A vertical spindle carries a vial disc on two 6002 ball bearings. Two identical rings keep its stack of parts apart: one between the bearings, one between the lower bearing and a thin sensor wheel.

- Spindle: 15 mm diameter.
- Gap to fill in both places: 8 mm, the same as between the bearings' outer rings.
- Bearing inner rings: faces reach out to 20.4 mm diameter; the seals beyond must not be touched.
- Fixed parts around both rings have a 28 mm bore.
- A lock nut clamps the stack; allow 2 kN.
- Turns with the spindle, indoors, near fine powder.
- 40 a year.

The ring has to pass 2 kN from one inner ring to the next without touching a seal. I turn it from 304 bar, which needs no coating.

The bore is 15.1 mm, so the ring slides over the 15 mm spindle. The outside is 19.5 mm, inside the 20.4 mm edge of the inner ring and 4.25 mm clear of the fixed parts. The length is 8 mm, and has to match the gap between the outer rings within 0.02 mm: if the ring between the bearings is a tenth short, the nut's force goes through the balls instead. I face both rings to that limit, as a general tolerance is too wide.

All four edges have a 0.3 mm chamfer, which keeps burrs off the bearing faces. A land from 15.7 to 18.9 mm remains, 87 mm² in area. At 2 kN it carries 23 MPa, far below yield. Both ends are alike, so either ring fits either place and either way up.

The model, in CadQuery:

```python
"""Inner spacer."""

import cadquery as cq

BREAK = 0.3  # lead-in chamfer of turned edges

BEARING = (15, 32, 9)  # 6002
SPACER_H = 8

spacer = (
    cq.Workplane("XY")
    .circle(19.5 / 2)
    .circle((BEARING[0] + 0.1) / 2)
    .extrude(SPACER_H)
    .edges("%CIRCLE")
    .chamfer(BREAK)
)

result = spacer
```
